Needed: 120 a year of the part that carries a ball joint on a sloping slide, in a vacuum positioner. Origin: middle of the slide's moving rail, on its top; x up the 30° slope, z square to it, in mm.

- Rail: 60 × 11, M3 threads at x ±7.5 and ±22.5, usable to 4 deep. Two 3 mm dowels at x −14 and 0 stand 3 high.
- Ball: 5 across, centre at x −15.5, z 10.5. It lies in a round seat, 5.46 across and 2.8 high, whose underside is at z 6.5 and which will be bonded in.
- A flat spring, 9 wide, holds the ball down. It needs a flat face at z 11.5, from x −18.5 to −2.5, and two M1.6 threads at (−4.7, ±2.5), at least 3.5 deep.
- A beam passes inboard, so nothing may reach below x −35.
- Load at the ball: 5 N down, or 25 N up when the unit is lifted.

The ball sits right above a dowel and close to the rail's screws, so I arrange the part round it. Screws at x −22.5 and 7.5 stand either side of a raised step, 16.5 mm long and 11.5 high, which holds the seat and the spring. The ends are only 6.5 high. Their counterbores leave 2.8 under the heads, so 6 mm screws enter the rail by 3.2.

The seat's bore is 5.5 wide and 5 deep, with a chamfered mouth. The dowel hole beneath ends about 1.9 mm short of it. Both dowel holes have 0.05 mm of slip, so fitting the carrier does not load the rollers.

The bar is 10 mm wide, which leaves 2 mm beside the 6 mm counterbores. Its lower nose is cut to stand upright on the slope. A square nose would reach 3.2 mm further towards the beam at its top. It is milled from 7075 aluminium.

The part in CadQuery (millimetres):

```python
"""Carrier."""

import math
import cadquery as cq

PITCH = {1.6: 0.35, 2: 0.4, 2.5: 0.45, 3: 0.5}  # ISO metric coarse
CLEARANCE = {1.6: 1.8, 2: 2.4, 3: 3.4, 6: 6.6}
COUNTERBORE = {1.6: 3.3, 2: 4.2, 3: 6, 6: 11}
DRILL_POINT = 140
RAIL_DOWEL_D = 3
DOWEL_DEPTH = 3.5
DOWEL_RUN_OUT = 0.6
REAM_STOCK = 0.1
DOWEL_SLIP = 0.05  # a dowel is pressed into the bare piece below and slips into the one above, so that no roller is loaded
LEAD_IN = 0.3
EDGE = 0.3
SINK = {1.6: 2.2, 2: 2.6, 2.5: 3.4, 3: 3.6}  # chamfered mouths of the holes in the outer faces
RAIL_PITCH = 15
RAIL_HOLES_X = [k * RAIL_PITCH for k in (-1.5, -0.5, 0.5, 1.5)]
RAIL_DOWELS_X = [-14, 0, 14]
LINK_GRIP = 2.8  # metal under the head of a screw into the slide's rail, whose tip stays within the 4 mm of usable thread
SLOPE = 30
TAN = math.tan(math.radians(SLOPE))
CARRIER_X, CARRIER_W, CARRIER_H = (-31.5, 11.5), 10, 6.5
STEP_X, STEP_H = (-19, -2.5), 11.5
CARRIER_SCREWS_X = [RAIL_HOLES_X[0], RAIL_HOLES_X[2]]
CARRIER_DOWELS_X = RAIL_DOWELS_X[:2]
CARRIER_BORE_DEPTH = CARRIER_H - LINK_GRIP
CARRIER_SIDE_HOLES, CARRIER_SIDE_D = [(-17.6, 3.4), (-6.5, 3.4)], 1.6
BALL_X = -15.5
CUP_D = 5.5
CUP_Z = 6.5
FORK_HOLES = [(10.8, -2.5), (10.8, 2.5)]
FORK_THREAD_DEPTH = 4


def along(xs, y=0):
    return [(x, y) for x in xs]


def drilled(d, depth):
    """A drill's shape, pointing down from the origin."""
    tip = d / 2 / math.tan(math.radians(DRILL_POINT / 2))
    return (
        cq.Workplane("XZ")
        .polyline([(0, 0), (d / 2, 0), (d / 2, -depth), (0, -depth - tip)])
        .close()
        .revolve(360, (0, 0), (0, 1))
        .val()
    )


CARRIER_SIDE = [(CARRIER_X[0], 0), (CARRIER_X[1], 0), (CARRIER_X[1], CARRIER_H), (STEP_X[1], CARRIER_H), (STEP_X[1], STEP_H),
                (STEP_X[0], STEP_H), (STEP_X[0], CARRIER_H), (CARRIER_X[0] + CARRIER_H * TAN, CARRIER_H)]

carrier = (
    cq.Workplane("XZ")
    .polyline(CARRIER_SIDE)
    .close()
    .extrude(CARRIER_W / 2, both=True)
    .faces("<Y or >Y")
    .edges()
    .chamfer(EDGE)
)

# side holes, chamfered at both mouths
carrier = (
    carrier.copyWorkplane(cq.Workplane("XZ", origin=(0, -CARRIER_W / 2, 0)))
    .pushPoints(CARRIER_SIDE_HOLES)
    .cskHole(CARRIER_SIDE_D, SINK[CARRIER_SIDE_D], 90)
    .copyWorkplane(cq.Workplane("ZX", origin=(0, CARRIER_W / 2, 0)))
    .pushPoints([(z, x) for x, z in CARRIER_SIDE_HOLES])
    .cskHole(CARRIER_SIDE_D, SINK[CARRIER_SIDE_D], 90)
)

# screws into the rail
carrier = (
    carrier.copyWorkplane(cq.Workplane("XY", origin=(0, 0, CARRIER_H)))
    .pushPoints(along(CARRIER_SCREWS_X))
    .cboreHole(CLEARANCE[3], COUNTERBORE[3], CARRIER_BORE_DEPTH)
)

# dowel holes, from below
dowel_d = RAIL_DOWEL_D + DOWEL_SLIP
dowel_drill = drilled(dowel_d - REAM_STOCK, DOWEL_DEPTH + DOWEL_RUN_OUT)
carrier = (
    carrier.copyWorkplane(cq.Workplane(cq.Plane((0, 0, 0), (1, 0, 0), (0, 0, -1))))
    .pushPoints(along(CARRIER_DOWELS_X))
    .cskHole(dowel_d, dowel_d + 2 * LEAD_IN, 90, DOWEL_DEPTH)
    .pushPoints(along(CARRIER_DOWELS_X))
    .cutEach(lambda loc: dowel_drill.moved(loc), True)
)

# cup for the ball and threads for the fork
fork_drill = drilled(1.6 - PITCH[1.6], FORK_THREAD_DEPTH + 2 * PITCH[1.6])
carrier = (
    carrier.copyWorkplane(cq.Workplane("XY", origin=(BALL_X, 0, STEP_H)))
    .pushPoints([(0, 0)])
    .cskHole(CUP_D, CUP_D + 2 * LEAD_IN, 90, STEP_H - CUP_Z)
    .pushPoints(FORK_HOLES)
    .hole(1.6, FORK_THREAD_DEPTH)
    .pushPoints(FORK_HOLES)
    .cutEach(lambda loc: fork_drill.moved(loc), True)
)

result = carrier
```
